The lower front of a storage cabinet needs one cover, through which four people take parts from totes. Heights count from the floor, widths from the cabinet's middle. The cover fills the space from 1,350 mm left to 1,350 right and from 70 to 1,287 high, and is backed by welded steel tubes at 210 and 1,260 and upright between the ports. Totes 340 wide and 205 high arrive on belts at 800, at 210 and 630 to either side. Each rides between conveyor cheeks 346 mm apart over their outsides, which reach out through the cover. Light curtains stand behind it, their inner faces 187 mm from each port's middle, and watch from 623 to 1,103. Over each port, centred at 1,188, sits a display with a back of 136 x 76 and M4 threads 80 mm to each side, 30 above and below. A push-on trim for 1.5 mm sheet, 350 long, covers each port's top edge, under which people reach in. We need 40 a year.

The tubes behind give the stiffness, so the panel itself can stay flat: 1.5 mm DC01, laser cut, 2,699 x 1,210, stitch welded to the tubes and powder coated. It ends at 1,280 mm, level with the top of the upper tube, and so misses the brief: 7 mm stay open at the top of the space. To close them, SKIRT_TOP must rise to 1287, which makes the sheet 1,217 high and leaves the openings at their heights. Half a millimetre is left at each side for the seam.

Each port opening is 360 x 470. The width gives a tote 10 mm a side and the conveyor's cheeks 7, and hides the curtains' bars, which stand 7 mm further out. The height runs from 628 to 1,098, inside the field that the curtains watch by 5 mm at both ends, so no strip of the opening lies outside it. Corners have a 4 mm radius.

Between two ports 60 mm of sheet remain, enough to cover an upright tube. The display cut-outs are 140 x 80, 2 mm clear all round, with four 4.5 mm holes each, so the displays are screwed on from behind and show no heads.

The part in FreeCAD (millimetres):

```python
"""Port panel, drawn flat: x counts from the cabinet's middle, y upward from the panel's mid-height, 675 above the floor, and z = 0 is its back."""

import FreeCAD as App
import Part
from FreeCAD import Vector

PITCH, COLUMNS = 420, 8
LADDER_X = [(k - COLUMNS / 2) * PITCH for k in range(COLUMNS + 1)]
COLUMN_X = [x + PITCH / 2 for x in LADDER_X[:-1]]
BASE_Z = 70
SKIRT_TOP, SKIRT_T, SEAM_X, SEAM = 1280, 1.5, 1350, 1
PORT_X = COLUMN_X[2:6]
PORT_W, PORT_H, SILL = 360, 470, 628
DISPLAY_CUT = (140, 80)
DISPLAY_Z = 1188
DISPLAY_SCREWS = [(x, z) for x in (-80, 80) for z in (-30, 30)]
SKIRT_H, SKIRT_MID = SKIRT_TOP - BASE_Z, (SKIRT_TOP + BASE_Z) / 2
CLEAR = {3: 3.4, 4: 4.5, 5: 5.5, 6: 6.6, 8: 9, 10: 11, 12: 13.5}
PORT_Z = SILL + PORT_H / 2


def opening(x, y, width, height, radius):
    """A cutter with rounded corners, centred on x, y and 1 proud of both faces of the panel."""
    box = Part.makeBox(width, height, SKIRT_T + 2, Vector(x - width / 2, y - height / 2, -1))
    return box.makeFillet(radius, [e for e in box.Edges if e.BoundBox.ZLength > 1])


width = 2 * SEAM_X - SEAM
panel = Part.makeBox(width, SKIRT_H, SKIRT_T, Vector(-width / 2, -SKIRT_H / 2, 0))

cutters = []
for x in PORT_X:
    cutters.append(opening(x, PORT_Z - SKIRT_MID, PORT_W, PORT_H, 4))
    cutters.append(opening(x, DISPLAY_Z - SKIRT_MID, *DISPLAY_CUT, 3))
    for dx, dz in DISPLAY_SCREWS:
        cutters.append(Part.makeCylinder(CLEAR[4] / 2, SKIRT_T + 2, Vector(x + dx, DISPLAY_Z - SKIRT_MID + dz, -1)))

result = panel.cut(cutters)
Part.show(result)
```
